On a 12 mm prosthetic ankle axle, a gear and its steel arm must not wander sideways out of mesh. We want a spacer for the free side. It fills the space between the arm's face and the flange of a plain bush, 11.55 mm further along; the flange is 20 across. The spacer turns with the arm and rubs lightly on the flange, since the gear's main thrust goes the other way.

Six M4 cap screws hold the arm on a 26 mm circle. Their heads, 7 across, stand on the same face that the spacer touches. It has to slip on by hand. Dry room, three a year.

The screw heads limit the outside: their inner edges lie on a radius of 13 − 3.5 = 9.5. I make the sleeve 17 across, which clears them by 1 and still leaves a ring about 2 wide to run on the bush's flange.

The bore is 12.1, free on the axle, because only the length has to locate anything. The flange, 1 thick by name, is about 0.95, which makes the gap 11.55. A sleeve made straight to 11.5 would have only 0.05 of play to turn in, and the shim on the gear's other side can take that away: it sets the mesh, and a thicker one pushes the arm nearer to the flange. If the mesh needs the arm 0.05 nearer, such a sleeve binds. So I have the sleeve parted off at 12 and, once the shim is chosen, faced to 0.05 to 0.1 less than the measured gap. That is 11.45 to 11.5 if the gap is 11.55, and the program draws it at 11.5. The gear and its arm go in once without the sleeve, so that the gap can be measured.

With only light thrust, strength doesn't matter. Aluminium 7075 bar is already in the shop for the neighbouring parts and keeps the mass down. The sleeve is turned, drilled and parted off, then faced on the second end to its fitted length, so that both faces are square. Small chamfers on bore and rim let it slip over the axle's end.

The part in build123d (millimetres):

```python
"""Axle sleeve."""

from build123d import *

AXLE_D = 12
LEAD_IN = 0.4
BUSH_FLANGE_T = 1
FORK_IN = 15.5
FORK_HALF = 24.5
ARM_T = 6
X, Y, Z = Vector(1, 0, 0), Vector(0, 1, 0), Vector(0, 0, 1)


def facing(point, out):
    """The place of a part whose own z looks along out."""
    return Plane(origin=point, x_dir=Y if abs(out.X) > 0.9 else (X - out * out.X).normalized(), z_dir=out).location


def spun(profile):
    """The solid of a half section of (radius, z), turned about z."""
    with BuildPart(mode=Mode.PRIVATE) as part:
        with BuildSketch(Plane.XZ):
            Polygon(*[p for p, q in zip(profile, profile[1:] + profile[:1]) if p != q], align=None)
        revolve(axis=Axis.Z)
    return part.part


def shaft(*steps, lead=LEAD_IN):
    """A stepped round along z, steps as (diameter, from, to), with both ends chamfered."""
    line = [(d / 2, z) for d, z0, z1 in steps for z in (z0, z1)]
    (r0, z0), (r1, z1) = line[0], line[-1]
    add(spun([(0, z0), (r0 - lead, z0), (r0, z0 + lead), *line[1:-1], (r1, z1 - lead), (r1 - lead, z1), (0, z1)]))


def holes(points, out, *steps, lead=0, far=0):
    """Holes from the face that looks along out; steps as (diameter, depth); lead and far chamfer the two mouths."""
    line = [(d / 2, -z) for (d, depth), (_, start) in zip(steps, ((0, 0), *steps)) for z in (start, depth)]
    (r0, _), (r1, z1) = line[0], line[-1]
    tool = spun([(0, 0), (r0 + lead, 0), (r0, -lead), *line[1:-1], (r1, z1 + far), (r1 + far, z1), (0, z1)])
    with Locations(*[facing(p, out) for p in points]):
        add(tool, mode=Mode.SUBTRACT)


with BuildPart() as part:
    # Drawn for a gap of 11.55; parted off at 12, and faced to 0.05 to 0.1 less than the gap measured once the shim is chosen
    shaft((17, 0, FORK_IN - BUSH_FLANGE_T - ARM_T / 2), lead=0.3)
    holes([(0, 0, 0)], -Z, (AXLE_D + 0.1, FORK_HALF), lead=0.3)

result = part.part
```
